- White front shell for the two-key remote of a toy, held in a small hand: 105 x 50 x 30 at most for the whole remote.
- Datum: on the remote's centre line, 47.5 above its lower end; x across, z up, y rearward from the joint with the back shell.
- Keys: two half discs, together 31 across, middle at z 22.9, split along x. Flanges behind them are 33.8 across, front face at y -5.75, and leave a gap of 2.2 at the split. The keys stand out to y -10.8. Travel 0.25 onto switches.
- Board: 21 x 39.4 x 1.2, middle at z 19.3, front face at y -1.45, holes of 2.2 at x ±7, z 2.7.
- A 3 mm infrared LED on the joint shines out of the top, its base at z 41.4 and its tip at z 46.6. Its legs are soldered to the board.
- Back shell: 2 mm screws from behind at x ±14.8, z 2.5 and x 0, z -40; a lip 0.6 high.
- Keys may not come out or turn. Drops from 0.9 m.
- 200,000 a year.

Keys, board and LED all go in from behind, so the front shell can locate everything and the back only closes it. It is white ABS with a 1.5 mm wall, 94.5 mm long with the lugs at its top, 43 mm wide and slightly waisted for the grip.

The round opening is 31.4 mm. It is smaller than the flanges by 2.4 mm, so the keys can't be pulled out. At each end of the split a rib of 1.8 mm stands between the two flanges, with 0.2 mm on either side, and keeps the keys from turning. With a rim of 1.2 mm round the opening, the keys would stand 2.1 mm out of it. In a drop on its face the remote would land on them, and after 0.25 mm the switches would take the blow. So the rim is 3.5 mm high and ends at y -11, 0.2 mm beyond the keys. In a fall the keys can slide forward by their play of 0.25 mm, to y -11.05, but the floor pushes them back only as far as the rim, where they are still 0.2 mm clear of the switches.

The board rests on two posts, whose pins through its holes locate it, and on two ribs at its top end. When a key is pressed, the push goes rearward, so the back shell has to support the board.

Three bosses with 1.6 mm pilot holes take the screws. The top edge has half of a plain notch, 3.1 mm across. The LED's collar lies 0.6 mm behind the wall, so the LED can't come out, but only its soldered legs keep it from being pushed in. Its tip stands 2.1 mm out of the top, and a drop on that end would land on it. So the top edge has a lug on each side of the notch, from x 3 to 6 and from the joint to y -2.4, that reaches up to z 47, 0.4 mm beyond the tip.

The part in CadQuery (millimetres):

```python
"""Remote front."""

import math
import cadquery as cq

WALL = 1.5
SEAM = 0.05  # each rim stands back from its parting; the halves meet on their bosses
LIP, LIP_PLAY = 0.6, 0.06  # the inner half of one rim stands out, into a rebate of the other
PAST = 1.0  # a half body runs this far past its parting
DRAFT, PIN_DRAFT = 1.5, 0.6
FAR = 260
LEFT, RIGHT = 1, -1
SCREW_PILOT, SCREW_BOSS = 1.6, 4.2
SPIGOT = 0.5  # a boss enters the well's tube by SPIGOT
DOWEL_D, DOWEL_BOSS = 2.0, 4.2
BOARD = 1.2
REMOTE = [(21.2, -47.5, 20), (19.8, -5, 150), (22.8, 44.5, 21.2)]
REMOTE_FRONT, REMOTE_EDGE = -7.5, 5
DIAL_Z = 22.9
DIAL_D = 31
DIAL_RIM = 34.4
DIAL_GUIDE = (1.8, 2.4)
REMOTE_TAB = [(5.8, 7, 0), (4.6, -13, 3)]
REMOTE_SCREWS = [(14.8, 2.5), (-14.8, 2.5), (0, -40)]
REMOTE_BOARD, REMOTE_BOARD_Y, REMOTE_BOARD_Z, REMOTE_BOARD_PIN = (21, 39.4), -0.25, 19.3, (7, -16.6)
EMITTER_Z = 41.4


def tan(degrees):
    return math.tan(math.radians(degrees))


def both(half):
    """A symmetric outline from the corners of one half."""
    return [*half, *flipped(half)[::-1]]


def flipped(corners, way=-1):
    return [(way * x, z, radius) for x, z, radius in corners]


def span(x0, x1, z0, z1, radius=0):
    return [(x0, z0, radius), (x1, z0, radius), (x1, z1, radius), (x0, z1, radius)]


def rect(x, z, width, height, radius=0):
    return span(x - width / 2, x + width / 2, z - height / 2, z + height / 2, radius)


def outline(corners, level, grow=0):
    """A closed wire at y = level through corners (x, z, radius), moved outward by grow."""
    points = [complex(x, z) for x, z, _ in corners]
    following = points[1:] + points[:1]
    ways = [(b - a) / abs(b - a) for a, b in zip(points, following)]
    turn = math.copysign(1, sum((a.conjugate() * b).imag for a, b in zip(points, following)))
    bends = []
    for k, (_, _, radius) in enumerate(corners):
        come, go = ways[k - 1], ways[k]
        angle = math.atan2((go / come).imag, (go / come).real)
        tip = points[k] - 1j * turn * grow * (come + go) / (1 + math.cos(angle))
        if radius:
            radius = max(radius + grow * turn * math.copysign(1, angle), 0.1)
        reach = radius * math.tan(abs(angle) / 2)
        middle = tip + (go - come) / abs(go - come) * radius * (1 / math.cos(angle / 2) - 1)
        bends.append([(p.real, p.imag) for p in (tip - come * reach, middle, tip + go * reach)])
    path = cq.Workplane("XZ", origin=(0, level, 0)).moveTo(*bends[-1][2])
    for (first, middle, last), (_, _, radius) in zip(bends, corners):
        path = path.lineTo(*first)
        if radius:
            path = path.threePointArc(middle, last)
    return path.close().val()


def pad(corners, start, end, draft=DRAFT, grow=0, edge=0, true_at=None):
    """An outline drawn along y from start to end, narrowing by the draft. It has its size at start, or at true_at."""
    slope = math.copysign(1, end - start) * tan(draft)
    true_at = start if true_at is None else true_at
    wires = [outline(corners, y, grow - slope * (y - true_at)) for y in (start, end)]
    solid = cq.Workplane(obj=cq.Solid.makeLoft(wires, True))
    if edge:
        solid = solid.faces(">Y" if end > start else "<Y").edges().fillet(edge)
    return solid


def turned(x, z, profile):
    """A profile of (radius, y) revolved about the line along y through x, z."""
    return (
        cq.Workplane("XY")
        .polyline(profile)
        .close()
        .revolve(360, (0, 0, 0), (0, 1, 0))
        .rotate((0, 0, 0), (0, 1, 0), 37)
        .translate((x, 0, z))
    )


def post(x, z, d, start, end, draft=PIN_DRAFT):
    """A round post of diameter d at start, narrowing by the draft."""
    return turned(x, z, [(0, start), (d / 2, start), (d / 2 - abs(end - start) * tan(draft), end), (0, end)])


def beyond(seam=SEAM):
    """All that lies on the other side of the half shell's rim."""
    return cq.Workplane("XY", origin=(0, -seam, 0)).box(2 * FAR, FAR, 2 * FAR, centered=(True, False, True))


def screw_boss(x, z, depth, proud=SPIGOT):
    """A boss that takes a tapping screw, with its pilot hole cored down to depth."""
    pilot, boss = SCREW_PILOT / 2, SCREW_BOSS / 2
    return turned(x, z, [
        (0, -depth),
        (0, -30),
        (boss + 30 * tan(PIN_DRAFT), -30),
        (boss, proud - 0.3),
        (boss - 0.3, proud),
        (pilot + 0.3, proud),
        (pilot + 0.03, proud - 0.3),
        (pilot + 0.03 - (depth + proud) * tan(PIN_DRAFT), -depth),
    ])


def remote_body(wall=0):
    return pad(both(REMOTE), PAST + wall, REMOTE_FRONT + wall, DRAFT, -wall, REMOTE_EDGE - wall, 0)


def emitter_notch():
    """Takes a 3 mm LED. The wider part, round its flange, falls in the hollow behind the wall."""
    base = cq.Workplane("XY", origin=(0, 0, EMITTER_Z - 1))
    return base.circle(2).extrude(2.1).union(base.circle(1.55).extrude(9))


def remote_skin():
    # ends 0.2 beyond the keys, to take a drop
    dial_rim = post(0, DIAL_Z, DIAL_RIM, REMOTE_FRONT + 1, REMOTE_FRONT - 3.5, 4).faces("<Y").edges().fillet(0.6)
    skin = remote_body().union(dial_rim)
    for way in (LEFT, RIGHT):  # lugs that shield the LED
        skin = skin.union(pad(flipped(span(3, 6, EMITTER_Z, 47, 0.8), way), 0.5, -2.4, edge=0.4, true_at=0))
    skin = skin.union(pad(both(REMOTE_TAB), REMOTE_FRONT + 0.5, REMOTE_FRONT - 0.3, 10))
    return skin.cut(post(0, DIAL_Z, DIAL_D + 0.4, REMOTE_FRONT + 2.5, REMOTE_FRONT - 4, -PIN_DRAFT))


def remote_room():
    top = REMOTE_BOARD_Z + REMOTE_BOARD[1] / 2

    # the rebate for the other half's lip does not run through the emitter's gap
    gap = cq.Workplane("XY", origin=(0, 0, EMITTER_Z - 2)).box(6, FAR, 52 - EMITTER_Z, centered=(True, True, False))
    rebate = remote_body(WALL / 2).intersect(beyond(LIP + 2 * LIP_PLAY)).cut(gap)
    room = remote_body(WALL).union(beyond()).union(rebate).union(emitter_notch())

    width, high = DIAL_GUIDE
    for way in (LEFT, RIGHT):
        guide = span(DIAL_D / 2 + 0.35, 21, DIAL_Z - width / 2, DIAL_Z + width / 2)
        room = room.cut(pad(flipped(guide, way), REMOTE_FRONT + 1, REMOTE_FRONT + WALL + high, 2,
                            edge=0.4, true_at=REMOTE_FRONT + WALL))

    for x, z in REMOTE_SCREWS:
        room = room.cut(screw_boss(x, z, 5))

    seat = REMOTE_BOARD_Y - BOARD
    for way in (LEFT, RIGHT):
        x, z = way * REMOTE_BOARD_PIN[0], REMOTE_BOARD_Z + REMOTE_BOARD_PIN[1]
        room = room.cut(post(x, z, DOWEL_BOSS, seat, seat - 30, -PIN_DRAFT))
        room = room.cut(post(x, z, DOWEL_D, seat - 0.5, REMOTE_BOARD_Y + 0.2, 1))
        room = room.cut(pad(rect(way * 9.4, top + 1.6, 1.2, 6), seat, REMOTE_FRONT, -PIN_DRAFT))
    return room


skin = remote_skin()
room = remote_room()

result = skin.cut(room)
```
